- Upper housing of a drone motor's speed controller. It keeps water jets out and sheds 29 W steadily, 136 W for seconds, into the propeller's wash.
- Datum: middle of the front lower edge; y to the rear, z up.
- Tray below: 48 × 115, M2.5 screws at x ±20, y 4 and 111.
- Circuit board: 40 wide, y 7.7 to 107.2, top at z 7; M2.5 screws at x ±16.5, y 55 and 104.
- Hot transistors: up to z 7.85, within x ±18.3, y 59 to 93.
- Capacitors: up to z 19.5, within x ±15.6, y 10 to 52.
- Mount in front: pocket 42 wide, 18.5 deep, z -7 to 5. M4 screws enter from both sides at y -13.5 and -5.5, z -1.
- Rubber cable seal: 26 wide, through the front.
- The motor spins 3 mm ahead, above z 12.5.
- 1,000 a year.

Heat and the stepped inside shape the case. It is milled from 6061-T6, which conducts better than common die-casting alloys and needs no die at 1,000 a year. It is then anodised.

Over the transistors the roof comes down as a solid pedestal to z 8.55. That leaves 0.7 mm, in which a 1 mm thermal pad is squeezed. Above stand nine rows of fins, 10 mm high and 1.3 mm thick, with 4 mm gaps. Cross cuts break them up.

The capacitors are taller, so the inside rises to z 20, under short fins and a flat platform. Side walls are 3 mm. The hollow's upright corners have at least 2.2 mm radius, for a 4 mm cutter.

Two lugs reach 18 mm forward into the mount, one on each side of the cable seal. They measure 41.9 mm across in the 42 mm pocket, so they slide in, and the M4 screws draw them to its walls.

The part in CadQuery (millimetres):

```python
"""Controller case."""

import math
import cadquery as cq

deck_z = 43
lug_pocket_half = 21
lug_pocket_z = 31
esc_z, esc_w, esc_l, esc_wall, esc_corner = 38, 48, 115, 3, 4
case_top, fin_top, fin_t, fin_pitch, fins_across, fin_round = 15.5, 25.5, 1.3, 5.3, 9, 4
fin_rows, outer_fin_end = [(8, 16), (20, 58), (62, 70), (74, 82), (86, 94), (98, 110.5)], 106
platform_y, platform_chamfer, ledge_chamfer, ledge_run_out = (25, 54), 1.5, 0.7, 1
front_fin_root = 21.5  # the front fins stand on the roof of the capacitors' hollow
case_lug_l, case_lug_corner, case_lug_root, lug_screw_ys, lug_screw_z = 18, 3.5, 2.1, (-13.5, -5.5), -1  # screwed from the mount's sides
case_lug_z, case_lug_top = lug_pocket_z - esc_z, deck_z - esc_z
case_lug_half = lug_pocket_half - 0.05  # the lugs slide into their pocket, and the screws draw them to its walls
corner_screw_x, corner_screw_ys, corner_boss = 20, (4, 111), 7.2
grommet_w = 26
board_t = 1.6
power_z = 5.4
power_top = power_z + board_t
board_screw_x, board_screw_ys, board_boss_w, cavity_corner = 16.5, (55, 104), 6.5, 2.2
fet_size = (8, 8, 0.85)
pad_gap = 0.7
pedestal_y = (59.8, 92.3)
pedestal_z, ceiling_z = power_top + fet_size[2] + pad_gap, 12.5
cap_d = 10
cap_pitch = 10.6
cap_first = 15
cap_room = 0.6
cap_places = [(i * cap_pitch, cap_first + j * cap_pitch) for j in range(4) for i in (-1, 0, 1)]
hollow_top, hollow_corner = 20, 4.2
TAP_DRILL = {2.5: 2.05, 3: 2.5, 4: 3.3, 5: 4.2, 6: 5}
PITCH = {2.5: 0.45, 3: 0.5, 4: 0.7, 5: 0.8, 6: 1}
CLEAR = {2.5: 2.9, 3: 3.4, 4: 4.5, 5: 5.5, 6: 6.6}
SIDES = (-1, 1)


def level(z):
    return cq.Workplane("XY", origin=(0, 0, z))


def rounded_block(center, width, length, height, r):
    """A block with rounded upright edges, standing on the center of its base."""
    outline = cq.Sketch().rect(width, length).vertices().fillet(r)
    return cq.Workplane("XY", origin=center).placeSketch(outline).extrude(height)


def drilled_deep(size, thread):
    return thread + 2 * PITCH[size]


def tapped_hole(size, thread):
    """A blind tapped hole from the origin toward -z: the thread, its run-out and the drill's point."""
    r, deep = TAP_DRILL[size] / 2, drilled_deep(size, thread)
    points = [(0, 0), (size / 2, 0), (size / 2, -thread), (r, -thread), (r, -deep), (0, -deep - r * math.tan(math.radians(20)))]
    return cq.Workplane("XZ").polyline(points).close().revolve(360, (0, 0), (0, 1))


corner_screws = [(s * corner_screw_x, y) for s in SIDES for y in corner_screw_ys]
board_screws = [(s * board_screw_x, y) for s in SIDES for y in board_screw_ys]
board_thread = 5.2
fin_gap, fin_field = fin_pitch - fin_t, (fins_across - 1) * fin_pitch + fin_t
fin_gap_xs = [(k + 1 - fins_across / 2) * fin_pitch for k in range(fins_across - 1)]


def esc_room(height, bosses=()):
    """The room inside the walls, less the corners that the screws take and any bosses for the board."""
    room = level(0).center(0, esc_l / 2).rect(esc_w - 2 * esc_wall, esc_l - 2 * esc_wall).extrude(height)
    for s in SIDES:
        for y in (0, esc_l):
            room = room.cut(rounded_block((s * esc_w / 2, y, 0), 2 * corner_boss, 2 * corner_boss, height, 1.5))
    for x, y in bosses:
        to_end = 10 if y == board_screw_ys[-1] else 0
        center = (x + math.copysign(5, x), y + to_end / 2, 0)
        room = room.cut(rounded_block(center, 10 + board_boss_w, board_boss_w + to_end, height, board_boss_w / 2 - 0.1))
    return room.edges("|Z and (<X or >X or <Y or >Y)").fillet(cavity_corner)


def esc_hollow():
    """All the room inside the case: round the board, between its bosses, over the capacitors, less the pedestal on the MOSFETs."""
    (x0, y0), (x1, y1), reach = cap_places[0], cap_places[-1], cap_d + 2 * cap_room
    hollow = esc_room(power_top).union(esc_room(pedestal_z, board_screws))
    wide, narrow = esc_w - 2 * esc_wall - 1, 2 * board_screw_x - board_boss_w - 1
    for width, start, end in ((wide, corner_boss, board_screw_ys[0] - board_boss_w / 2), (narrow, 2 * esc_wall, pedestal_y[0]),
                              (wide, pedestal_y[1], board_screw_ys[1] - board_boss_w / 2), (narrow, pedestal_y[1], esc_l - 2 * esc_wall)):
        hollow = hollow.union(rounded_block((0, (start + end) / 2, pedestal_z), width, end - start, ceiling_z - pedestal_z, hollow_corner))
    return hollow.union(rounded_block((0, (y0 + y1) / 2, 0), x1 - x0 + reach, y1 - y0 + reach, hollow_top, hollow_corner))


case = (
    level(0).center(0, esc_l / 2).rect(esc_w, esc_l).extrude(case_top)
    .edges("|Z and >Y").fillet(esc_corner)
    .edges(">Z and (not <Y)").chamfer(ledge_chamfer)
)
platform_mid, platform_l = sum(platform_y) / 2, platform_y[1] - platform_y[0]
case = case.union(
    level(case_top - ledge_chamfer).center(0, platform_mid).rect(esc_w, platform_l + 2 * ledge_run_out).extrude(ledge_chamfer)
)

# Pin fins, rounded at the rear, and the platform over the capacitors
fin_h = fin_top - case_top
fins = level(case_top).center(0, platform_mid).rect(esc_w, platform_l).extrude(fin_h)
for start, end in fin_rows:
    fins = fins.union(level(case_top).center(0, (start + end) / 2).rect(fin_field, end - start).extrude(fin_h))
fins = (
    fins.edges("|Z")
    .filter(lambda e: abs(abs(e.Center().x) - fin_field / 2) < 0.01 and platform_y[0] - 1 < e.Center().y < platform_y[1] + 1)
    .fillet(fin_gap / 2)
)
fins = fins.cut(
    level(case_top)
    .pushPoints([(x, y) for x in fin_gap_xs for y in (platform_y[0] - esc_l / 2, platform_y[1] + esc_l / 2)])
    .slot2D(esc_l, fin_gap, 90)
    .extrude(fin_h)
)
fins = fins.cut(
    level(case_top)
    .pushPoints([(s * (fin_field - fin_t) / 2, outer_fin_end + 5) for s in SIDES])
    .rect(fin_pitch, 10)
    .extrude(fin_h)
)
fins = fins.edges("|X and >Z").filter(lambda e: e.Center().y > outer_fin_end - 0.1).fillet(fin_round)
case = case.union(fins)
case = case.union(
    level(case_top)
    .center(0, (fin_rows[0][0] + platform_y[0]) / 2)
    .rect(fin_field, platform_y[0] - fin_rows[0][0])
    .extrude(front_fin_root - case_top)
)
case = case.cut(
    cq.Workplane("XZ").pushPoints([(s * esc_w / 2, fin_top) for s in SIDES]).polygon(4, 2 * platform_chamfer).extrude(-esc_l)
)

# Lugs that reach into the mount on both sides of the grommet
lug_h = case_lug_top - case_lug_z
lugs = (
    level(case_lug_z).center(0, -case_lug_l / 2).rect(2 * case_lug_half, case_lug_l).extrude(lug_h)
    .edges("|Z and <Y").fillet(case_lug_corner)
    .union(level(case_lug_z).center(0, esc_wall / 2).rect(esc_w, esc_wall).extrude(lug_h))
)
lugs = (
    lugs.edges("|Z")
    .filter(lambda e: abs(e.Center().y) < 0.01 and abs(e.Center().x) < case_lug_half + 0.01)
    .fillet(case_lug_root)
    .cut(level(case_lug_z).rect(grommet_w, 2 * case_lug_l).extrude(lug_h))
)
case = case.union(lugs)
case = case.cut(level(case_lug_z).center(0, esc_l / 2).rect(esc_w, esc_l).extrude(-case_lug_z))
case = case.cut(
    cq.Workplane("YZ").pushPoints([(y, lug_screw_z) for y in lug_screw_ys]).circle(4 / 2).extrude(esc_w / 2, both=True)
)

# Inside, and the notch for the grommet
case = case.cut(esc_hollow())
case = case.cut(level(0).rect(grommet_w, 2 * esc_wall + 2).extrude(case_lug_top))
case = case.cut(level(0).pushPoints(corner_screws).circle(CLEAR[2.5] / 2).extrude(case_top))
board_hole = tapped_hole(2.5, board_thread).rotate((0, 0, 0), (1, 0, 0), 180)
for x, y in board_screws:
    case = case.cut(board_hole.translate((x, y, power_top)))

result = case
```
